- Leads heat from a servo motor to the wall of its sealed cover; one sits on each side of the motor.
- Motor side: a flat face, 98 mm long and 61.6 mm wide, 40 mm from the motor's axis.
- Cover side: a flat inner wall 52 mm high. It is 16.3 mm from the motor's face at the middle of the block's place, 50 mm behind the motor's front, and closes in by 1.2° toward the rear.
- A soft gap pad, 5 mm thick and 3 W/mK, lies between this part and the cover. It should be squeezed by a quarter, to take up casting scatter.
- The two paths of a motor together: 0.2 K/W or less.
- No load but the pad's pressure; dry inside the cover.
- 1,200 a year.

The pad is the poor conductor here, so metal should fill all of the gap except the squeezed pad. That leaves 16.3 − 3.75 = 12.5 mm at the middle.

I saw the block from 6061-T6 bar, 80 × 50 mm. It fits within the motor's flat and the cover's 52 mm. One face is cut at 1.2°, so the thickness falls from 13.3 to 11.7 mm toward the rear and the pad is squeezed evenly.

Pad: 0.00375 / (3 × 0.004) = 0.31 K/W. Block: 0.0125 / (167 × 0.004) = 0.02 K/W. Two such paths side by side give 0.17 K/W before the glue line. A pad filling the whole gap would give about 0.7 K/W.

It has no holes; heat-conducting epoxy holds it to the motor. Sawn faces are good enough for glue and a soft pad.

The model, in build123d:

```python
"""Heat block. Its flat side lies on the motor at z = 0; the other follows the cover's draft, and falls toward +x."""

import math
from build123d import *

DRAFT = 1.2
HEAT_L = 80
HEAT_W = 50
HEAT_T = 12.5
SLOPE = math.tan(math.radians(DRAFT))


def outline(points, plane=Plane.XZ):
    """A closed sketch through the points; a third number is the radius of an arc to that point, positive clockwise."""
    with BuildSketch(plane) as sketch:
        with BuildLine():
            for a, b in zip(points, [*points[1:], points[0]]):
                RadiusArc(a[:2], b[:2], b[2]) if len(b) == 3 else Line(a[:2], b[:2])
        make_face()
    return sketch.sketch


rise = SLOPE * HEAT_L / 2
with BuildPart() as block:
    extrude(outline([(-HEAT_L / 2, 0), (HEAT_L / 2, 0), (HEAT_L / 2, HEAT_T - rise), (-HEAT_L / 2, HEAT_T + rise)]), amount=HEAT_W / 2, both=True)

result = block.part
```
